Design the cantilevered arm that carries a liquid handler's vertical unit forward over the racks. Datum: drive screw's axis x = z = 0; root face y = 0; front is negative y.

- Root flange: four M4 screws at x = -17 and 3.5, z = ±26.5.
- Rail, 12 wide and 350 long: seat at x = -20, centre y = -179, z = 0; fourteen M3 at 25 pitch. It must lie straight.
- Carriage, 42 high: runs inside and reaches out to the right.
- Sensor: face x = -19.5, M3 at y = -34 and -50, z = 18.4.
- End cap: seats at y = -384. Two countersunk M3 from below at x = -1, y = -374 and -363 enter its tongue, whose underside is at z = -22.5.
- Room: a cover slot from z = -33 to 32; the vertical unit passes at x = 9.5.

Worst load: 44 N upward at x = 31.5, y = -366. Drips and ethanol wiping. Yearly need: 400.

A constant section, 384 long, with a channel for rail, screw and carriage points to an extrusion. I use 6063-T6, sawn long, milled and anodised.

The section is a C, open to the right, 61 high and 36 wide with walls up to 8 mm thick. That leaves 45 mm inside for the 42 mm carriage, and passes the cover slot. The walls are thick enough for the M4 end threads. In bending, 44 N at 366 mm gives 44 x 366³ / (3 x 69,000 x 430,000) = 0.02 mm. An open section is weaker in twist, which is the price of letting the carriage out. Its shear centre lies left of the web, near x = -36, so the load has a lever of about 68 mm. With a torsion constant of about 18,000 mm⁴, the arm turns by up to 44 x 68 x 366 / (26,000 x 18,000) = 0.0023 rad, which lifts the load's point by 0.16 mm. So most of the arm's give is twist, not bending.

An extruded face isn't straight enough for a rail. So the seat is milled 0.5 deep, and a small extruded ledge below it is milled too; the rail's lower edge rests on that. The ends are milled in the same set-up, which keeps the rail square to the root.

CAD program (FreeCAD, mm):

```python
"""Y arm."""

import FreeCAD as App
import Part
from FreeCAD import Vector

RIGHT, REAR, DOWN = Vector(1, 0, 0), Vector(0, 1, 0), Vector(0, 0, -1)
PITCH = {3: 0.5, 4: 0.7}
CORE = {3: 2.5, 4: 3.3}
CLEARANCE = {3: 3.4}
Y_SEAT_W = 14.3
RAIL_SEAT = 0.5
Y_LEDGE = 1.2
LEDGE_W = 3
LEDGE_STOCK = 0.3
Y_RAIL_L, Y_RAIL_W, Y_RAIL_H, Y_RAIL_PITCH, Y_RAIL_SINK = 350, 12, 8, 25, 4.5
SENSOR_T = 7
SENSOR_PITCH = 16
ARM_L, ARM_H, ARM_WALL, ARM_LEFT, ARM_RIGHT, ARM_CROWN = 384, 61, 8, -27.5, 8.5, 3
ARM_WEB, ARM_ROOM = ARM_LEFT + ARM_WALL, ARM_H / 2 - ARM_WALL
Y_SEAT = ARM_WEB - RAIL_SEAT
FLANGE_T = 8
Y_RAIL_AT = -179
Y_SENSOR_AT = (-42, 18.4)


def row(length, pitch):
    count = int((length - 10) // pitch) + 1
    return [(k - (count - 1) / 2) * pitch for k in range(count)]


SENSOR_HOLES = (-SENSOR_PITCH / 2, SENSOR_PITCH / 2)
# Diameter, length, grip, way the heads look, points
SCREWS = {
    "Arm screw": (4, 20, FLANGE_T, REAR, [Vector(x, 0, s * (ARM_H - ARM_WALL) / 2) for x in (-17, 3.5) for s in (-1, 1)]),
    "Y rail screw": (3, 8, Y_RAIL_H - Y_RAIL_SINK, RIGHT, [Vector(Y_SEAT, Y_RAIL_AT + y, 0) for y in row(Y_RAIL_L, Y_RAIL_PITCH)]),
    "Y sensor screw": (3, 10, SENSOR_T, RIGHT, [Vector(ARM_WEB, Y_SENSOR_AT[0] + y, Y_SENSOR_AT[1]) for y in SENSOR_HOLES]),
    "End cap screw": (3, 16, ARM_WALL, DOWN, [Vector(-1, y - ARM_L, -ARM_ROOM) for y in (10, 21)]),
}


def drill(way, points, d, depth):
    """Holes into a face that looks along way."""
    return [Part.makeCylinder(d / 2, depth, p, -way) for p in points]


def tap(name):
    m, length, grip, way, points = SCREWS[name]
    depth = length - grip + 1.5 * PITCH[m]
    return drill(way, points, m, depth) + drill(way, points, CORE[m], depth + 2 * PITCH[m])


def clear(name):
    """Clearance holes, countersunk for the heads."""
    m, length, grip, way, points = SCREWS[name]
    heads = [p + way * grip for p in points]
    sinks = [Part.makeCone(1.12 * m, 0, 1.12 * m, p, -way) for p in heads]
    return drill(way, heads, CLEARANCE[m], grip) + sinks


def round_long_edges(shape, r):
    return shape.makeFillet(r, [e for e in shape.Edges if abs(e.Length - ARM_L) < 0.01])


def arm_outline():
    top = Vector(ARM_LEFT + ARM_CROWN, 0, ARM_H / 2)
    bottom = Vector(ARM_LEFT + ARM_CROWN, 0, -ARM_H / 2)
    crown = Part.Arc(top, Vector(ARM_LEFT, 0, 0), bottom).toShape()
    sides = Part.makePolygon([bottom, Vector(ARM_RIGHT, 0, -ARM_H / 2), Vector(ARM_RIGHT, 0, ARM_H / 2), top])
    return Part.Face(Part.Wire([crown] + sides.Edges))


arm = round_long_edges(arm_outline().extrude(Vector(0, -ARM_L, 0)), 2)

# open toward the Z arm
channel = Part.makeBox(ARM_H, ARM_L, 2 * ARM_ROOM, Vector(ARM_WEB, -ARM_L, -ARM_ROOM))
arm = arm.cut(round_long_edges(channel, 0.5))

ledge_top = LEDGE_STOCK - Y_RAIL_W / 2
ledge = Part.makeBox(2 * Y_LEDGE, ARM_L, LEDGE_W, Vector(ARM_WEB - Y_LEDGE, -ARM_L, ledge_top - LEDGE_W))
arm = arm.fuse(round_long_edges(ledge, 0.4)).removeSplitter()

seat = Part.makeBox(ARM_WEB + Y_LEDGE - Y_SEAT, ARM_L, Y_SEAT_W, Vector(Y_SEAT, -ARM_L, -Y_RAIL_W / 2))
arm = arm.cut(seat)

holes = clear("End cap screw")
for name in ("Arm screw", "Y rail screw", "Y sensor screw"):
    holes += tap(name)
for hole in holes:
    arm = arm.cut(hole)

result = arm.removeSplitter()
Part.show(result)
```
